This part holds the six cells of a sealed lead-acid battery and keeps their acid apart. Heights are from its underside, in mm.

- Tray: 151 x 98; the overall length and width must be within 2% of that.
- Six plate groups in two rows of three, at pitches of 49 and 46.5. Each has plates 71 tall and 41.5 wide with their tops at 73.5, and is 44 wide over the soft mats between them. Along the 49 pitch it must stay squeezed to between 44 and 45.4, with acid able to pass behind its outer plates. Groups are pushed in from above.
- Metal links cross between cells, with slots 3 wide whose tops are at 88.
- Lid: seats at 83 on an outline of 151 x 97. Its resin-filled grooves take a rim of up to 148 x 94 outside and partitions up to 1.5 thick, and are at least 4.5 deep.
- Any one cell may stand at 39 kPa while its neighbour is at zero.
- Sulfuric acid, 0 to 40 °C. The resin is epoxy.
- 500,000 a year.

The epoxy must bond and the acid must not attack, so I choose ABS, injection moulded over six cores. Both faces of the outer walls have 0.5 degrees of draft the same way, which keeps them at 2.7 mm from floor to seat. The partitions are 1.4 mm at the rim, to enter the grooves, and draft thickens them to 2.9 mm at the floor. At 39 kPa the thin end sees at most 0.5 x 0.039 x (47.6/1.4)² = 23 MPa.

Five ribs on each end wall of a cell hold the group, 44.1 mm apart at the floor and 45.3 mm at the plate tops. They stand about 1 mm proud, so acid passes between them. Above the plates they ramp back into the wall over 4.5 mm and lead the group in. Along the 46.5 pitch a cell narrows from 45.1 mm at the rim to 43.6 mm at the floor: the plates clear it by 1 mm a side, and the edges of the soft mats give way by 0.2 mm a side. The rim is a 1.2 mm tongue, 4 mm high, with chamfered edges to find the grooves. The sprue's scar sits in a dimple 0.6 mm deep, clear of the tray.

The part in CadQuery (millimetres):

```python
"""Container."""

from math import radians, tan
import cadquery as cq

LENGTH, WIDTH, CORNER_R = 151, 97, 2.5
SEAM_Z = 83
FLOOR, BASE_R = 2.5, 1
DIMPLE_D, DIMPLE_DEPTH = 10, 0.6  # round the sprue
DRAFT = 0.5
CELL_PITCH_X, CELL_PITCH_Y = 49, 46.5
PARTITION, CELL_R = 1.4, 1
CELL_L, CELL_W = CELL_PITCH_X - PARTITION, CELL_PITCH_Y - PARTITION
INSIDE_L, INSIDE_W = 3 * CELL_PITCH_X - PARTITION, 2 * CELL_PITCH_Y - PARTITION
RIM_Z, TONGUE, TONGUE_R, RIM_LEAD = 87, 1.2, 1.2, 0.3
RIBS, RIB_PITCH, RIB_W, RIB_RAMP = 5, 9, 1.2, 4.5
EDGE_R = 0.5
PLATES = {"Positive": 5, "Negative": 6}  # in a cell
PLATE_T = {"Positive": 2.7, "Negative": 1.7}
MAT_T = 2.7
MAT_SQUEEZE = 0.6
PLATE_TOP = 73.5
PLATE_PITCH = sum(PLATE_T.values()) + 2 * (MAT_T - MAT_SQUEEZE)
STACK = PLATES["Positive"] * PLATE_PITCH + PLATE_T["Negative"]
GROUP_Z = (FLOOR + PLATE_TOP) / 2  # where squeeze, pitch and stack hold


def run(height, angle):
    """How far a drafted face moves over a height."""
    return height * tan(radians(angle))


CELLS = [(i * CELL_PITCH_X, j * CELL_PITCH_Y) for i in (-1, 0, 1) for j in (-0.5, 0.5)]


def rounded_rect(length, width, radius):
    """A rectangle with rounded corners."""
    return cq.Sketch().rect(length, width).vertices().fillet(radius)


def make_rib():
    """It presses on a cell's outer plate and lets acid pass behind it; its ramp leads the group in."""
    foot, crest = (STACK / 2 + run(z - GROUP_Z, DRAFT) for z in (FLOOR, PLATE_TOP))
    wall, top = CELL_L / 2, PLATE_TOP + RIB_RAMP
    half_top = RIB_W / 2
    half_foot = half_top + run(top - FLOOR, DRAFT)
    section = (
        cq.Workplane("YZ")
        .polyline([(-half_foot, FLOOR), (half_foot, FLOOR), (half_top, top), (-half_top, top)])
        .close()
        .extrude(CELL_L)
    )
    return (
        cq.Workplane("XZ")
        .polyline([(foot, FLOOR), (wall, FLOOR), (wall, top), (crest, PLATE_TOP)])
        .close()
        .extrude(RIB_PITCH / 2, both=True)
        .intersect(section)
    )


rib = make_rib()
rib_pair = rib.union(rib.mirror("YZ")).val()
ribs = (
    cq.Workplane("XY")
    .pushPoints(
        [(x, y + (i - (RIBS - 1) / 2) * RIB_PITCH) for x, y in CELLS for i in range(RIBS)]
    )
    .eachpoint(lambda loc: rib_pair.moved(loc))
)

body = (
    cq.Workplane("XY", origin=(0, 0, SEAM_Z))
    .placeSketch(rounded_rect(LENGTH, WIDTH, CORNER_R))
    .extrude(-SEAM_Z, taper=DRAFT)
    .faces("<Z")
    .edges()
    .fillet(BASE_R)
)
tongue = (
    cq.Workplane("XY", origin=(0, 0, SEAM_Z))
    .placeSketch(rounded_rect(INSIDE_L + 2 * TONGUE, INSIDE_W + 2 * TONGUE, TONGUE_R))
    .extrude(RIM_Z - SEAM_Z, taper=DRAFT)
)
cells = (
    cq.Workplane("XY", origin=(0, 0, RIM_Z))
    .pushPoints(CELLS)
    .placeSketch(rounded_rect(CELL_L, CELL_W, CELL_R + run(RIM_Z, DRAFT)))
    .extrude(FLOOR - RIM_Z, taper=DRAFT)
    .faces("<Z")
    .edges()
    .fillet(EDGE_R)
)
container = body.union(tongue).cut(cells)
# Lead-in for the plate groups and the lid's grooves
container = container.faces(">Z").edges().chamfer(RIM_LEAD)
container = container.union(ribs)
# The sprue's scar lies in a dimple, clear of the tray
dimple = cq.Workplane("XY").circle(DIMPLE_D / 2).extrude(DIMPLE_DEPTH, taper=45)

result = container.cut(dimple)
```
